A plastic cap closes the rear of a robot joint, and this piece keeps dust and splashing water (IP54) out of the seam.

- Datum: the joint's axis, z toward the output. The housing's skin has the radius 51.5 − 4.12 × ((5 − z) / 82)² mm.
- The housing ends in a flat cut, tilted 30° from square, that crosses the axis at z = −37.
- A lip stands square on that cut, 3.5 mm high. Its outer face stays at least 2.35 mm inside the skin where the cap wraps it. As the cut is tilted, the land outside the lip is 2.1 mm wide on the housing's long side (+y) and 5 mm on its short side (−y), measured on the cut.
- The cap's edge, 2.2 mm thick, comes to rest 1.35 mm from the cut, outside the lip. Three M3 screws hold the cap, so the closing force must stay small.
- The cap comes off for service and goes back on by hand.
- Two per arm, 800 a year.

A long, thin seam under only three small screws calls for something soft. Closed-cell EPDM foam needs little force and does not soak up water, where solid rubber would bow the plastic cap between its screws.

The sheet is 2 mm thick and is squeezed to 1.35, about a third. That leaves room for unevenness in a cast face and a moulded edge.

The ring lies on the land between lip and skin: over the foam's full height its outer edge stays at least 0.1 mm inside the skin at the long and the short side and comes flush with it, within 0.05, in between, and its inner edge clears the lip by 0.05. That makes it 1.95 mm wide on the housing's long side and 3.65 on the short side, where 1.3 mm of the cut stays bare. The lip centres it, but would also take it end for end. It would then stand about 1.6 mm out past the skin on the long side and give the cap's edge barely 0.4 mm of foam on the short side, so the wide part must go to the housing's short side. An adhesive back holds it on the housing when the cap is lifted off.

It is flat with a plain outline, so a steel rule die cuts it from sheet in one stroke.

The model, in FreeCAD:

```python
"""Large gasket, drawn flat and at its free thickness. The origin is where the joint's axis crosses the housing's cut; z points from the cut toward the cap, y toward the housing's short side."""

import FreeCAD as App
import Part
from FreeCAD import Vector
from math import cos, radians, sin, tan

RUNNING_GAP = 0.5
BELLY_Z = 5
SLANT = 30
GASKET, GASKET_FREE = 1.35, 2  # squeezed by a third
LIP_HEIGHT = 3.5
LIP_PLAY = 0.3
CAP_WALL = 2.2

COUPLING_R = 48
BAND = 12
BELLY = 51.5  # largest radius
OUT = 69  # to the output's seam
SLANT_Z = -37  # where the cap's cut crosses the axis
CAP = 77  # to the face of the cap's panel
CAP_HALF = 46  # half the width of the cap's end
NOSE_Z = OUT - BAND - RUNNING_GAP

AROUND = range(90, 450, 10)


def loop(points):
    curve = Part.BSplineCurve()
    curve.interpolate(Points=points, PeriodicFlag=True, Parameters=[float(i) for i in range(len(points) + 1)])
    return Part.Wire([curve.toShape()])


def barrel_r(z):
    """The barrel swells from its nose to its belly and narrows again toward the cap."""
    if z > BELLY_Z:
        return BELLY - (BELLY - COUPLING_R) * ((z - BELLY_Z) / (NOSE_Z - BELLY_Z)) ** 2
    return BELLY - (BELLY - 1.03 * CAP_HALF) * ((BELLY_Z - z) / (BELLY_Z + CAP)) ** 2


def rim_z(angle, back, wall=0):
    """Height of the slanted cut on the barrel, at that angle round it."""
    z = SLANT_Z
    for _ in range(12):
        z = SLANT_Z - back / cos(radians(SLANT)) - tan(radians(SLANT)) * (barrel_r(z) - wall) * sin(radians(angle))
    return z


def rim_outline(inset, low, high):
    """On the slanted cut, the outline of a wall that stays so far inside the barrel's skin between two heights."""
    def point(angle):
        z = rim_z(angle, (high + low) / 2 - (high - low) / 2 * sin(radians(angle)), inset)
        r = barrel_r(z) - inset
        x, y = r * cos(radians(angle)), r * sin(radians(angle))
        return Vector(x, (z - SLANT_Z) * sin(radians(SLANT)) - y * cos(radians(SLANT)), 0)

    return loop([point(a) for a in AROUND])


def lip_outline(inset=0):
    return rim_outline(CAP_WALL + LIP_PLAY + inset, GASKET, LIP_HEIGHT)


outside = Part.Face(rim_outline(0.1, 0, GASKET_FREE)).extrude(Vector(0, 0, GASKET_FREE))
inside = Part.Face(lip_outline(-0.05)).extrude(Vector(0, 0, GASKET_FREE))

result = outside.cut(inside)
Part.show(result)
```
